On a placement head, a small solenoid pushes a feed pin down. It needs a holder that reaches forward from the head's upright plate through a crowded space. Volume: 400 a year.

Datum: the solenoid's vertical axis and its seat face.

- Solenoid: 20 mm across, 80 g, with an M12 × 1 nose 6 mm long below the seat.
- The plate's front face is 35 mm behind the axis. It has two 3.4 mm holes for M3 screws from behind, 6.5 mm left and 1.5 mm right of the axis and 3 mm below the seat. The screws stand 8 mm out of the plate.
- A moving slide passes 5.5 mm right of the axis, from 17.7 to 29 mm behind it.
- An air fitting passes 11 mm to the right.
- The cover is 10.3 mm to the left and 12.7 mm in front.
- Reaction when the pin is driven: 5 N upward.

The load is small: 5 N at 35 mm gives 175 N mm. Over the 3 mm from the screws to the arm's edge, that is 58 N on two M3 screws, so they are ample.

The arm is a flat aluminium plate, 6 mm thick to match the solenoid's nose, milled to outline and anodised. An M12 × 1 thread holds the solenoid directly. At least 3 mm of metal stays round it.

Where the slide passes, the arm narrows to 14.5 mm, with its edge 4.5 mm right of the axis and 1 mm clear of the slide. In front of the slide it widens again to 9 mm right of the axis, 2 mm short of the air fitting.

The two M3 threads enter the rear edge at mid-thickness, 9 mm deep.

The part in OpenSCAD (millimetres):

```openscad
// Solenoid arm. The origin is the head's, with z up and -y forward: the solenoid's axis is at x = -24, y = -74, and its seat face at z = 53.

$fn = 96;
eps = 0.01;

DRILL_POINT = 140;
HEAD_HALF = 34;
PLATE_FRONT = -39;
NOZZLE_Y = -74;
SOLENOID_X = -24;
SOLENOID_Z = 53;
SOLENOID_ARM = 6;
SOLENOID_NOSE = 12;  // the solenoid's nose is M12 x 1
SOLENOID_SCREWS = [for (x = [-30.5, -22.5]) [x, SOLENOID_Z - SOLENOID_ARM / 2]];

x0 = -HEAD_HALF;
x1 = SOLENOID_X + 9;
neck = -19.5;
corner_r = 6;
neck_r = 8.5;

function point_depth(d) = d / 2 / tan(DRILL_POINT / 2);

// A thread down from the origin, and its tap drill three pitches deeper.
module tap(m, pitch, depth) {
    core = m - pitch;
    drill = depth + 3 * pitch;
    rotate_extrude()
        polygon([
            [0, eps],
            [0, -drill - point_depth(core)],
            [core / 2, -drill],
            [core / 2, -depth],
            [m / 2, -depth],
            [m / 2, eps]
        ]);
}

// The arm's outline, square where it meets the plate.
module outline() {
    back = PLATE_FRONT + 2 * corner_r;
    difference() {
        offset(r = -neck_r) offset(delta = neck_r)
            offset(r = corner_r) offset(delta = -corner_r)
                polygon([
                    [x0, back],
                    [x0, NOZZLE_Y - 9],
                    [x1, NOZZLE_Y - 9],
                    [x1, NOZZLE_Y + 6],
                    [neck, NOZZLE_Y + 13],
                    [neck, back]
                ]);
        translate([x0 - 1, PLATE_FRONT])
            square([x1 - x0 + 2, 2 * corner_r + 1]);
    }
}

difference() {
    translate([0, 0, SOLENOID_Z - SOLENOID_ARM])
        linear_extrude(SOLENOID_ARM)
            outline();

    translate([SOLENOID_X, NOZZLE_Y, SOLENOID_Z - SOLENOID_ARM - eps])
        cylinder(d = SOLENOID_NOSE, h = SOLENOID_ARM + 2 * eps);

    for (s = SOLENOID_SCREWS)
        translate([s[0], PLATE_FRONT, s[1]])
            rotate([-90, 0, 0])
                tap(3, 0.5, 9);
}
```
